An optical sensor looks ahead from each end of a workshop cart. It needs a guard against knocks, falling dirt and overhead light. Measure from the sensor's middle on the cart's upright end plate.
- Sensor: 18 mm wide, 50 mm tall, its window 59 mm out from the plate.
- Its mount reaches 31 mm to one side.
- Tapped M4 holes in the plate at 47 mm to each side, 18 mm above and 24 mm below the middle.
- The view ahead must stay free, and dirt must not collect inside.
- The hood goes on after the sensor and comes off without disturbing it.
- Indoors, dust and oil mist.
- 120 a year.

Roof and two sides are enough. The front stays open for the beam and the underside for dirt to fall out. One piece of 2 mm DC01 is laser-cut and folded: first the two flanges, then the sides down from the roof. It needs no welding.

The hood is 68 mm wide, so 64 mm inside, which clears the mount by 1 mm. It is 64 mm high, with 5 mm between sensor and roof. At 65 mm deep it stands 6 mm beyond the window, so a flat obstacle meets steel before the window.

The flanges turn outward to a span of 108 mm and put all four screws outside the hood, where a driver reaches them. They are 58 mm high and stop short of the roof's bends, so the folds do not collide. Blue powder coat makes the hood easy to see.

The part in build123d (millimetres):

```python
"""Sensor hood. Its flanges lie on z = 0; it is open below and in front."""

from build123d import *

sheet_t, bend_r = 2, 2
hood_w = 68
hood_h = 64
hood_deep = 65
hood_span = 108
hood_pitch = (94, 42)
hood_flange_h = hood_h - 2 * sheet_t - bend_r
hood_screws = [(x * hood_pitch[0] / 2, (hood_flange_h - hood_h) / 2 + y * hood_pitch[1] / 2) for x in (-1, 1) for y in (-1, 1)]
clear = {3: 3.2, 4: 4.5, 5: 5.5, 6: 6.6, 8: 9, 10: 11, 12: 13.5, 16: 17.5}


def u_section(plane, width, height, thick, radius):
    """A bent U that stands on its back."""
    with BuildSketch(plane) as sketch:
        with Locations((0, height)):
            RectangleRounded(width, 2 * height, radius + thick)
            RectangleRounded(width - 2 * thick, 2 * (height - thick), radius, mode=Mode.SUBTRACT)
            Rectangle(width, height, align=(Align.CENTER, Align.MIN), mode=Mode.SUBTRACT)
    return sketch.sketch


def l_section(plane, along, up, thick, radius):
    """A bent L with its outer corner at the origin."""
    with BuildSketch(plane) as sketch:
        with Locations((along, up)):
            RectangleRounded(2 * along, 2 * up, radius + thick)
            RectangleRounded(2 * (along - thick), 2 * (up - thick), radius, mode=Mode.SUBTRACT)
        Rectangle(along, up, align=Align.MIN, mode=Mode.INTERSECT)
    return sketch.sketch


zone, inside = sheet_t + bend_r, hood_w / 2 - sheet_t
with BuildPart() as hood:
    roof = Plane((0, hood_h / 2, zone), x_dir=(-1, 0, 0), z_dir=(0, 0, 1))
    extrude(u_section(roof, hood_w, hood_h, sheet_t, bend_r), hood_deep - zone, dir=(0, 0, 1))
    foot = Plane((inside, -hood_h / 2, 0), x_dir=(1, 0, 0), z_dir=(0, -1, 0))
    extrude(l_section(foot, hood_span / 2 - inside, 2 * zone, sheet_t, bend_r), hood_flange_h, dir=(0, 1, 0))
    mirror(about=Plane.YZ)
    with Locations(*hood_screws):
        Hole(clear[4] / 2, 2 * sheet_t)

result = hood.part
```
